This is the back half of a teaching robot's controller case, and it also steadies the robot's spine; 5,000 are made a year. From the centre of the board's underside (x across, y up, z forward), the 105 × 73 mm board has screw holes at ±49.3, ±30 mm, and a cover with a rim of 110 × 78 mm and 1.8 mm walls closes at z −2.4 mm, held by 2.2 mm screws that come from behind through the board. Two uprights with inner faces at x ±57 mm have 4.2 mm holes at y −11.5 and 4.5, z −27.4 mm, and the spine, 28 mm wide, has a cross hole for an M4 screw at y 18.8, z −30.0 mm, where it pushes or pulls with up to 26 N along z; solder tails need 4 mm behind the board.

So many places in one piece call for a moulding. I take black ABS with 2.2 mm walls and 0.6° of draft both ways from a parting at z = −7.

Four hollow posts carry the board, with wells from behind for the screw heads. A lip fits inside the cover's rim with 0.25 mm of play. Two ears, 2 mm thick at their holes, reach back to the uprights, and 3 mm bosses on them bridge the gap.

A fork with cheeks 2.5 mm thick at the hole grips the spine with 0.05 mm a side. Its pull would bow the floor, so a rib 7 mm high runs across to the side walls and still leaves 4.2 mm under the board. Each cheek brings 13 N, 38 mm from the wall: 0.49 N m. Rib and nearby floor offer about 33 mm³, so the stress is about 15 MPa. The roots of ears and fork have radii of half the wall. Hollow bumpers stand out at the four corners.

CAD program (CadQuery, mm):

```python
"""Controller base."""

import math
import cadquery as cq

GRID = 8
HOLE = 4.2
CHANNEL_W = 28
BASE_L = 114
SPINE_L = 132
END_HOLE = 5  # holes of the end flanges, below the web
SLOT_DROP = 6
LEAN = 5.5  # of spine, shoulders and head
BRACKET_ROW = 12
PULLEY_TEETH, LINK_SPAN = 75, 7
LINK_PITCH = 18.5
LINK_T = 5.2
STUD_H = 0.9
CORNER_R, RIB_ROOT_R = 0.5, 0.25  # inside radii between walls and at the roots of ribs, as parts of the wall
BOARD_T = 1.6
BOARD_FRONT = 29  # of the middle of the robot
CASE_SCREWS = [(x, y) for x in (-49.3, 49.3) for y in (-30, 30)]
CASE_W, CASE_H, CASE_R, CASE_WALL, SEAM_Z = 110, 78, 7, 1.8, -2.4
LIP_PLAY = 0.25
TRAY_W, TRAY_H, TRAY_WALL, TRAY_BACK_Z, TRAY_PART_Z, TRAY_DRAFT = 108.4, 76.4, 2.2, -13.4, -7, 0.6
LOBE_Y = 46
EAR_T = 2
EAR_BOSS_D, EAR_BOSS_H = 7, 3  # they reach to the uprights
LUG_T, LUG_ROOT, LUG_TIP, LUG_GAP, CROSS_RIB_T, CROSS_RIB_H = 2.5, 26, 10, 0.05, 1.5, 7  # a fork on the controller's back stays the spine at half its height
TAPPING_HOLE = 2.5
POST_D = 7
WELL_D = 4.8
SIDE_X = BASE_L / 2
RISE = END_HOLE + BRACKET_ROW + 6 * GRID
TRACK_R = LINK_PITCH / 2 / math.sin(math.pi * LINK_SPAN / PULLEY_TEETH)
AXLE_Z = TRACK_R + LINK_T / 2 + STUD_H
BASE_TOP = AXLE_Z + END_HOLE
CASE_Z = AXLE_Z + 52.5
CASE_EAR_ZS = [AXLE_Z + RISE - k * GRID for k in (3, 1)]
EAR_HOLES = [(z - CASE_Z, BOARD_T - BOARD_FRONT) for z in CASE_EAR_ZS]
STAY_Y = GRID - END_HOLE - SPINE_L / 2 * math.sin(math.radians(LEAN)) + SLOT_DROP * math.cos(math.radians(LEAN))
STAY_Z = BASE_TOP + SPINE_L / 2 * math.cos(math.radians(LEAN)) + SLOT_DROP * math.sin(math.radians(LEAN))
LUG_HOLE, LUG_X = (STAY_Z - CASE_Z, BOARD_T - BOARD_FRONT - STAY_Y), CHANNEL_W / 2 + LUG_GAP


def level(z):
    return cq.Workplane("XY", origin=(0, 0, z))


def tiers(*rows):
    """A ruled body through sketches at their heights."""
    return cq.Workplane("XY").placeSketch(*rows).loft(ruled=True)


def cones(places, r1, r2, height):
    """Upright cones at the points of a workplane."""
    return places.eachpoint(lambda loc: cq.Solid.makeCone(r1, r2, height).moved(loc), True)


def rib(length, thickness, height, draft, wall):
    """A moulded rib along x that stands on a wall at z = 0, with a radius at each side of its root."""
    root, tip, foot = thickness / 2, thickness / 2 - height * math.tan(math.radians(draft)), thickness / 2 + wall / 2
    right = [(tip, height), (root, 0), (foot, 0), (foot, -wall / 4)]
    return (
        cq.Workplane("YZ")
        .polyline([(-y, z) for y, z in right] + right[::-1])
        .close()
        .extrude(length / 2, both=True)
        .edges(cq.selectors.BoxSelector((-1, -root - 0.1, -0.1), (1, root + 0.1, 0.1)))
        .fillet(RIB_ROOT_R * wall)
    )


def tray_half(z):
    """Half the tray's width at a height: it has draft both ways from its parting."""
    return TRAY_W / 2 - abs(z - TRAY_PART_Z) * math.tan(math.radians(TRAY_DRAFT))


def tray_row(z, inset=0):
    inset += TRAY_W / 2 - tray_half(z)
    return (
        cq.Sketch()
        .rect(TRAY_W - 2 * inset, TRAY_H - 2 * inset)
        .vertices()
        .fillet(CASE_R - 0.8 - inset)
        .moved(cq.Location((0, 0, z)))
    )


def tray_room():
    room = tiers(tray_row(TRAY_BACK_Z + TRAY_WALL, TRAY_WALL + 0.2), tray_row(0, TRAY_WALL - 0.1))
    return room.faces("<Z").edges().fillet(CORNER_R * TRAY_WALL)


def corner_lobe():
    """A bumper on a corner of the tray, its front sloping to the cover, cored from behind."""
    edge, foot = TRAY_W / 2, TRAY_H / 2 - 1
    rows = []
    for z, inset, top in ((TRAY_BACK_Z, 0.3, LOBE_Y - 0.2), (TRAY_PART_Z, 0.1, LOBE_Y), (SEAM_Z - 0.4, 2.6, LOBE_Y - 5)):
        start = (27 + inset, foot)
        outline = (
            cq.Sketch()
            .polygon([start, (edge - 8, foot - 6), (edge - inset, foot - 6), (edge - inset, top), (34 + inset, top), start])
            .vertices(">(1,1,0)")
            .fillet(7.5)
            .reset()
            .vertices(">(-1,5,0)")
            .fillet(3)
        )
        rows.append(outline.moved(cq.Location((0, 0, z))))
    core = (
        level(TRAY_BACK_Z)
        .center(41.5, (TRAY_H / 2 + LOBE_Y - CASE_WALL) / 2)
        .slot2D(15, LOBE_Y - CASE_WALL - TRAY_H / 2 - 0.4)
        .extrude(TRAY_PART_Z - TRAY_BACK_Z - 0.4, taper=1)
    )
    return tiers(*rows).cut(core)


def tray_ear():
    """The tongue that reaches back to an upright."""
    (low, hole_z), (high, _) = EAR_HOLES
    tip_z, root_z = hole_z - 5, TRAY_BACK_Z + 1
    inner = lambda z: 2 * tray_half(hole_z) - EAR_T - tray_half(z)
    start = (low - 10, root_z)
    outline = (
        cq.Sketch()
        .polygon([start, (low - 5, hole_z + 6), (low - 4.5, tip_z), (high + 3.8, tip_z), (high + 4.1, hole_z + 4.5), (high + 10, hole_z + 8.5), (high + 16, root_z), start])
        .vertices("<Y")
        .fillet(3)
    )
    bosses = (
        cq.Workplane("YZ", origin=(SIDE_X, 0, 0))
        .pushPoints(EAR_HOLES)
        .circle(EAR_BOSS_D / 2)
        .extrude(-(EAR_BOSS_H + EAR_T / 2))
    )
    return (
        cq.Workplane("XZ")
        .polyline([(inner(tip_z), tip_z), (tray_half(tip_z), tip_z), (tray_half(root_z), root_z), (inner(root_z), root_z)])
        .close()
        .extrude(TRAY_H / 2, both=True)
        .intersect(cq.Workplane("YZ").placeSketch(outline).extrude(TRAY_W))
        .union(bosses)
    )


def tray_lug():
    """One cheek of the fork that lies on the spine's flanges."""
    y, hole_z = LUG_HOLE
    tip_z, root_z = hole_z - LUG_TIP / 2, TRAY_BACK_Z + 1
    swell = lambda z: (z - hole_z) * math.tan(math.radians(TRAY_DRAFT))
    start = (y - LUG_ROOT / 2, root_z)
    outline = (
        cq.Sketch()
        .polygon([start, (y - LUG_TIP / 2, tip_z), (y + LUG_TIP / 2, tip_z), (y + LUG_ROOT / 2, root_z), start])
        .vertices("<Y")
        .fillet(4)
    )
    return (
        cq.Workplane("XZ")
        .polyline([(LUG_X - swell(tip_z), tip_z), (LUG_X + LUG_T + swell(tip_z), tip_z), (LUG_X + LUG_T + swell(root_z), root_z), (LUG_X - swell(root_z), root_z)])
        .close()
        .extrude(TRAY_H / 2, both=True)
        .intersect(cq.Workplane("YZ").placeSketch(outline).extrude(TRAY_W))
        .faces("<X")
        .edges("not >Z")
        .chamfer(0.6)
    )


lobe, ear, lug = corner_lobe(), tray_ear(), tray_lug()
base = (
    tiers(tray_row(TRAY_BACK_Z), tray_row(TRAY_PART_Z), tray_row(SEAM_Z))
    .union(lobe.mirror("YZ", union=True).mirror("XZ", union=True))
    .union(ear.mirror("YZ", union=True))
    .union(lug.mirror("YZ", union=True))
)
back_x = TRAY_W / 2 - EAR_T / 2
base = (
    base.edges("|Y")
    .edges(cq.selectors.BoxSelector((-back_x, -LOBE_Y, TRAY_BACK_Z - 0.01), (back_x, LOBE_Y, TRAY_BACK_Z + 0.01)))
    .filter(lambda e: e.Length() > LUG_TIP)
    .fillet(CORNER_R * TRAY_WALL)  # roots of ears and fork
)

# the lip that locates the cover
lip = (
    level(SEAM_Z)
    .rect(CASE_W - 2 * (CASE_WALL + LIP_PLAY), CASE_H - 2 * (CASE_WALL + LIP_PLAY))
    .extrude(1.6)
    .edges("|Z")
    .fillet(CASE_R - CASE_WALL - LIP_PLAY)
)
base = base.union(lip).cut(tray_room())

floor = TRAY_BACK_Z + TRAY_WALL
base = (
    base.union(cones(level(floor).pushPoints(CASE_SCREWS), POST_D / 2 + 0.3, POST_D / 2, -floor))
    .cut(level(floor).pushPoints(CASE_SCREWS).circle(TAPPING_HOLE / 2).extrude(-floor))
    .cut(cones(level(TRAY_BACK_Z).pushPoints(CASE_SCREWS), WELL_D / 2 + 0.15, WELL_D / 2, -TRAY_BACK_Z - 2))
)

# props under the sockets
base = base.union(cones(level(floor).rarray(6 * GRID, 8 * GRID, 2, 2), 1.6, 1.2, -floor))

# it carries the fork's load to the side walls
cross_rib = rib(TRAY_W - TRAY_WALL, CROSS_RIB_T, CROSS_RIB_H, 1, TRAY_WALL)
base = base.union(cross_rib.translate((0, LUG_HOLE[0], floor)))

base = base.cut(
    cq.Workplane("YZ").pushPoints([*EAR_HOLES, LUG_HOLE]).circle(HOLE / 2).extrude(SIDE_X, both=True)
)

result = base
```
